Each planet gear in a small hand-driven gearbox turns on a pin that stands out from a carrier plate on one side only. The plate's face is the datum, positive towards the gear.

- Plate: steel, 16 mm thick, with a 14 mm through hole that has a 0.5 mm countersink at the face. The pin must stay fast in it.
- Gear: 25 mm wide, with a plain bush of 16 mm bore. It needs 0.5 mm of side play at each end and must not come off.
- A fixed ring faces the pin's outer end at +30.5. The pin turns past it and may touch it lightly.
- Nothing may stand out behind the plate.
- Load: 3.3 kN across the pin, at the middle of the gear.
- Greased, slow, about 30 turns at a time.
- Three per gearbox, 600 a year.

The pin is a cantilever. 3.3 kN acts 13 mm out from the plate, 13.5 mm from where the countersunk hole starts to grip. On a 14.04 mm seat that bends it to 3,300 × 13.5 / 272 = 164 MPa. 42CrMo4 carries this with a good margin.

The seat is 16 mm long, as deep as the plate, and presses in 0.04 mm tight. The journal is 15.96 mm, which gives the bush 0.04 mm of play. The step between the two stops the pin at the plate's face, so the fitter need not measure how far to press.

The journal is 26 mm long: the gear's 25 plus the two side plays. A head of 26 mm diameter and 4 mm thickness keeps the gear on without a clip, and ends at 30, half a millimetre short of the fixed ring.

Seat and journal are turned in one chucking, so that they run true to each other, then ground.

The model, in CadQuery:

```python
"""Planet pin."""

import cadquery as cq

CARRIER_T = 16
PIN_TIGHT = 0.04
PLANET_W = 25
PLANET_SEAT = 14
PLANET_PIN = 16
PLANET_PLAY = 0.5
PIN_HEAD = (26, 4)
RUN = 0.04

tight, free, under = PLANET_SEAT + PIN_TIGHT, PLANET_PIN - RUN, PLANET_W + 2 * PLANET_PLAY

result = (
    cq.Workplane("XY", origin=(0, 0, -CARRIER_T))
    .circle(tight / 2)
    .extrude(CARRIER_T)
    .faces("<Z")
    .chamfer(1)
    .union(cq.Workplane("XY").circle(free / 2).extrude(under))
    .union(cq.Workplane("XY", origin=(0, 0, under)).circle(PIN_HEAD[0] / 2).extrude(PIN_HEAD[1]))
)
```
